- Job: turns a helicopter's tail rotor shaft through a right angle. It carries 2.5 N m at 5,360 rpm in oil.
- All distances are from the crossing of the shafts, along the gear's own axis.
- It sits on the end of an 8 mm ground shaft, which stops 10 mm from the crossing.
- The mating gear has 11 straight bevel teeth, module 2.5, 20-degree stub form without profile shift, face 6 mm. The tail must turn 14/11 as fast as the drive.
- A ball bearing's face lies at 27 mm, 1 mm inside its housing. Its inner ring is 11.5 mm across, and nothing else may be touched.
- Gear and shaft are slid into the case together through a 39 mm bore.
- 300 are needed a year.

The ratio fixes 14 teeth. Over their tips the gear measures 37.5 mm, so it passes the 39 mm bore already mounted on its shaft.

The load is light: 2.5 N m at a mean radius of 15.1 mm is 165 N, so the mate's 6 mm face is ample. Wear matters more, hence case-hardened 16MnCr5, turned, with milled teeth and a bore ground after hardening. The tooth gaps have round floors.

Behind the teeth a 16 mm hub runs to 26 mm. A 3 mm cross hole at 22 mm takes a pin, which carries the torque without a keyway in so thin a shaft. The last millimetre is an 11 mm nose. It reaches into the housing and bears on the bearing's inner ring alone, which sets the gear's distance from the crossing.

The part in FreeCAD (millimetres):

```python
"""Drive gear."""

import math
import FreeCAD as App
import Part
from FreeCAD import Vector

MODULE = 2.5
DRIVE_TEETH = 14
TAIL_TEETH = 11
DRIVE_GEAR = (DRIVE_TEETH, TAIL_TEETH, 6, 0)
GEAR_PIN = 22
X, Z = Vector(1, 0, 0), Vector(0, 0, 1)


def spline(points):
    curve = Part.BSplineCurve()
    curve.interpolate(points)
    return curve.toShape()


def bevel(teeth, mate, face, shift):
    """A straight bevel gear with 20 degree stub teeth, its apex at the origin and its back toward +z:
    the blank's corners (r, z) from toe root round to heel root, and one flank and the floor of a gap at the heel."""
    cone, r = math.atan2(teeth, mate), MODULE * teeth / 2
    back, toe = r / math.cos(cone), 1 - face * math.sin(cone) / r
    hollow = 0.2 * MODULE * (max(teeth, mate) == DRIVE_TEETH)  # the tail gears' gaps have round floors
    root, tip = MODULE * (shift - 1.05) + hollow, MODULE * (shift + 0.8)

    def heel(height):
        return r + height * math.cos(cone), r / math.tan(cone) - height * math.sin(cone)

    def involute(radius):
        angle = math.acos(min(1, back * math.cos(math.radians(20)) / radius))
        return math.tan(angle) - angle

    gap = MODULE * (math.pi / 2 - 2 * shift * math.tan(math.radians(20))) + 0.16  # with backlash
    flank = []
    for k in range(6):
        radius = back + root + (tip + 0.6 - root) * k / 5
        half = gap / 2 / back + involute(radius) - involute(back)
        x, z = heel(radius * math.cos(half) - back)
        flank.append(Vector(x, radius * math.sin(half), z))
    floor = [
        flank[0],
        Vector(flank[0].x - hollow * math.cos(cone), 0, flank[0].z + hollow * math.sin(cone)),
        Vector(flank[0].x, -flank[0].y, flank[0].z),
    ]
    rim = [
        tuple(v * toe for v in heel(root - hollow - 0.5)),
        tuple(v * toe for v in heel(tip)),
        heel(tip),
        heel(root - hollow - 0.5),
    ]
    return rim, flank, floor, toe


def bevel_gaps(gear):
    _, flank, floor, toe = bevel(*gear)
    other = [Vector(p.x, -p.y, p.z) for p in flank]
    ends = []
    for f in (toe - 0.03, 1.02):
        ends.append(Part.Wire([
            spline([p * f for p in flank]),
            Part.LineSegment(flank[-1] * f, other[-1] * f).toShape(),
            spline([p * f for p in other[::-1]]),
            spline([p * f for p in floor[::-1]]),
        ]))
    gap = Part.makeLoft(ends, True, True)
    return [gap.rotated(Vector(), Z, 360 * k / gear[0]) for k in range(gear[0])]


size = DRIVE_GEAR
bore = 8
nose = 11
end = 27

rim = bevel(*size)[0]
corners = [(bore / 2, rim[0][1]), *rim, (8, rim[3][1]), (8, 26), (nose / 2, 26), (nose / 2, end), (bore / 2, end)]
points = [Vector(r, 0, z) for r, z in corners]
profile = Part.Face(Part.makePolygon(points + points[:1]))
gear = profile.revolve(Vector(), Z, 360)
gear = gear.cut(bevel_gaps(size))
gear = gear.cut(Part.makeCylinder(3 / 2, 20, Vector(-10, 0, GEAR_PIN), X))

result = gear
Part.show(result)
```
